A toy robot's round helmet splits across the ears; this is the face side. Origin at the head's centre, x across, y forward, z up, mm.
- Outside: sphere of radius 50. The rear shell meets it at y 0, and three of its tubes, with sockets 4.8 across down to y 18, bring 2.2 mm screws, at (x, z) = (0, 39) and (±29, −26.5).
- Visor: 74 × 50 with round ends, with a flange 2.5 wider all round that lies inside the shell.
- Lamp carrier behind it: 2.2 mm screws from behind at (±12, ±30.5), lugs' front at y 28.8.
- Ears on the x axis: 39 across, inner flange of radius 21.3 from |x| 42.7 to 43.8.
- Neck: 48 across, flange of radius 27 from z −36.3 to −34.9; it has a key 18.4 wide in front and must not turn.
- Crest screws at (±10, 0); its bosses end at z 47.
- Children lift the 454 g robot by the head.
- 40,000 a year.

Visor, lamps, ears and neck all have to go in before the head closes, so this shell works as a tray that is loaded from behind. It is an ABS moulding with a 1.2 mm wall, 1.4 at the floor, drawn along y. Roof and floor are flats at z 47 and −38 with 0.6° of draft; they give the crest and the neck flat seats.

Ears and neck need no screws here. Each opening is a half circle in the seam, with pairs of ribs inside that hold the flange. The neck's ribs also stand either side of a key, so the head can't twist.

The visor's opening is 0.3 mm larger than its face, and its flange bears on the inside. Four bosses ending at y 28.8 take the lamp carrier, which can then clamp the visor. Three more bosses end at y 18 for the rear shell, with pilots 9.5 mm deep for the 2.2 mm screws.

The model, in CadQuery:

```python
"""Head front."""

import math
import cadquery as cq

WALL = 1.4
SKIN = 1.2  # the helmet's wall, except at its floor
RIB_DRAFT = 0.6
ROOT = 0.6  # the radius in a shell's inside corners
FAR = 150  # a cut of this size goes through everything
SMALL = {"length": 6.5, "pilot": 1.7, "clear": 2.5, "boss": 4.6}
HEAD_R = 50
HEAD_FLOOR, HEAD_ROOF = -38, 47
HEAD_SCREWS, HEAD_SEAT = [(0, 39), (-29, -26.5), (29, -26.5)], 18
CREST_SCREW = (10, 0)
EAR_R = 19.5
EAR_FLANGE_R, EAR_FLANGE_X, EAR_RIB = 21.3, 42.7, 6
NECK_R = 24
NECK_FLANGE_R = 27
NECK_RIB = 10
VISOR_W = 74
VISOR_H = 50
BAFFLE_Y = 27
BAFFLE_SCREW = (12, 30.5)
BAFFLE_EAR = 1.8


def slope(angle):
    return math.tan(math.radians(angle))


def both(*places):
    """Each place on the left and on the right."""
    return [(side * x, y) for x, y in places for side in (-1, 1)]


BAFFLE_SCREWS = both(BAFFLE_SCREW, (BAFFLE_SCREW[0], -BAFFLE_SCREW[1]))
FLANGE_Z = HEAD_FLOOR + WALL + 0.35  # the collar's flange, clear of the draft on the head's floor


def boss(places, root, tip, d, draft=RIB_DRAFT):
    """Round bosses along y that narrow from root to tip, where they are d across."""
    way = cq.Vector(0, math.copysign(1, tip - root), 0)
    length = abs(tip - root)
    cones = [
        cq.Solid.makeCone(d / 2 + length * slope(draft), d / 2, length, cq.Vector(x, root, z), way)
        for x, z in places
    ]
    return cq.Workplane(obj=cq.Compound.makeCompound(cones))


def pilot(body, places, mouth, floor, screw):
    """Pilot holes with a lead-in, drafted about the middle of the thread."""
    d = screw["pilot"] - (2 * abs(floor - mouth) - screw["length"]) * slope(RIB_DRAFT)
    lead_in = mouth + math.copysign(0.3, floor - mouth)
    return body.cut(boss(places, mouth, floor, d)).cut(boss(places, mouth, lead_in, screw["pilot"], draft=45))


def rib(places, root, tip, size):
    """Ribs along y that narrow from root to tip, where they have the size given."""
    grow = abs(tip - root) * slope(RIB_DRAFT)
    solids = [
        cq.Workplane("XZ", origin=(x, root, z))
        .rect(size[0] + 2 * grow, size[1] + 2 * grow)
        .workplane(offset=root - tip)
        .rect(size[0], size[1])
        .loft(ruled=True)
        .val()
        for x, z in places
    ]
    return cq.Workplane(obj=cq.Compound.makeCompound(solids))


def head_form(inset=0):
    """The front of the helmet."""
    floor = HEAD_FLOOR + inset * WALL / SKIN
    roof = HEAD_ROOF - inset
    rise = FAR * slope(RIB_DRAFT)
    wedge = (
        cq.Workplane("YZ")
        .polyline([(0, floor), (FAR, floor + rise), (FAR, roof - rise), (0, roof)])
        .close()
        .extrude(FAR, both=True)
    )
    form = (
        cq.Workplane(cq.Plane(origin=(0, 0, 0), xDir=(0, 0, -1), normal=(0, 1, 0)))
        .sphere(HEAD_R - inset)
        .intersect(wedge)
    )
    if inset == SKIN:
        form = form.faces("%PLANE").faces("not <Y").edges("%CIRCLE").fillet(ROOT)
    return form


def head_openings(shell):
    """Seats for ears and collar on the seam, each with ribs behind its flange."""
    ear_y = math.sqrt(EAR_FLANGE_R ** 2 - EAR_RIB ** 2)
    ear_ribs = (-EAR_RIB, EAR_RIB)
    neck_y = math.sqrt(NECK_FLANGE_R ** 2 - NECK_RIB ** 2)
    ribs = (
        rib(both(*[(EAR_FLANGE_X + 1, z) for z in ear_ribs]), HEAD_R, ear_y + 0.5, (5, 1))
        .union(rib(both(*[(EAR_FLANGE_X - 1, z) for z in ear_ribs]), HEAD_R, ear_y - 4, (1.6, 1.2)))
        .union(rib(both((NECK_RIB, FLANGE_Z + 0.8)), HEAD_R, neck_y + 0.6, (1, 4.4)))
        .union(rib(both((NECK_RIB, FLANGE_Z + WALL + 1)), HEAD_R, neck_y - 3, (1.2, 1.8)))
        .intersect(head_form(SKIN / 2))
    )
    ear = cq.Workplane("YZ", origin=(EAR_FLANGE_X + 1.5, 0, 0)).circle(EAR_R + 0.25).extrude(FAR)
    neck = cq.Workplane("XY", origin=(0, 0, FLANGE_Z)).circle(NECK_R + 0.15).extrude(-FAR)
    crest = (
        cq.Workplane("XY", origin=(0, 0, HEAD_ROOF - 2))
        .pushPoints(both(CREST_SCREW))
        .circle(SMALL["clear"] / 2)
        .extrude(FAR)
    )
    return shell.union(ribs).cut(ear).cut(ear.mirror("YZ")).cut(neck).cut(crest)


def make_head_front():
    shell = (
        boss(HEAD_SCREWS, HEAD_R, HEAD_SEAT, SMALL["boss"])
        .union(boss(BAFFLE_SCREWS, HEAD_R, BAFFLE_Y + BAFFLE_EAR, SMALL["boss"]))
        .intersect(head_form(SKIN / 2))
        .union(head_form().cut(head_form(SKIN)))
    )
    shell = head_openings(shell)
    visor = cq.Workplane("XZ", origin=(0, BAFFLE_Y, 0)).slot2D(VISOR_W + 0.3, VISOR_H + 0.3).extrude(-FAR)
    shell = shell.cut(visor)
    shell = pilot(shell, HEAD_SCREWS, HEAD_SEAT, HEAD_SEAT + 9.5, SMALL)
    return pilot(shell, BAFFLE_SCREWS, BAFFLE_Y + BAFFLE_EAR, BAFFLE_Y + 8.2, SMALL)


result = make_head_front()
```
